A clear prize-draw box needs its top panel, through which the host reaches in to draw an entry. Datum: panel centre, x across, y toward the rear.

- Below: four acrylic walls, 4 mm thick, with outer faces 150 mm from the centre and 3 mm corner radii.
- Above: a flat acrylic guide, its legs at x = ±65 to ±75 and its crosspiece at y = -68 to -78.
- The lid slides on the panel. Shut, it covers x = ±64.5 and reaches from y = -68 to the rear edge. It can shift 0.5 mm sideways, and must lap any opening by at least 3 mm.
- Tickets fall through its slot, 100 x 5 mm, centred on the datum along y.
- A hand 100 mm across must pass without being scratched.
- Load: 100 N on the shut lid.
- Indoors, up to 50 °C in transit; 200 a year.

A hand of 100 mm needs room, and the lid limits how much I can give. A central hole of 120 mm leaves 10 mm each side of the hand. Its rims are broken by 0.5 mm to protect the wrist, so the opening is 121 mm at the surface. With the lid pushed aside, its edge is 64 mm from the centre, and the lap is 64 - 60.5 = 3.5 mm. The slot lies wholly over the hole.

The panel is 300 mm square with 3 mm corner radii, matching the walls. It is 4 mm clear extruded acrylic, which cements to them. Treated as a ring held at its outer edge, it sees about 1.65 × 100 / 4² = 10.3 MPa.

It is routed, hole and outline from one side. It is then turned over and located from the hole to break the other rim. The outer top edge is broken by 0.5 mm as well.

The part in CadQuery (millimetres):

```python
"""Top. The bottom's twin, with the hand hole."""

import cadquery as cq

SIDE = 300
SHEET = 4
CORNER_R = 3
HOLE_D = 120
EDGE_BREAK = 0.5  # on the outer faces of top and bottom and both rims of the hand hole


def make_bottom():
    """Outer face up."""
    return (
        cq.Workplane("XY")
        .box(SIDE, SIDE, SHEET, centered=(True, True, False))
        .edges("|Z")
        .fillet(CORNER_R)
        .faces(">Z")
        .edges()
        .chamfer(EDGE_BREAK)
    )


top = (
    make_bottom()
    .faces(">Z")
    .workplane(origin=(0, 0, 0))
    .hole(HOLE_D)
    .edges(cq.selectors.RadiusNthSelector(-1))
    .chamfer(EDGE_BREAK)
)

result = top
```
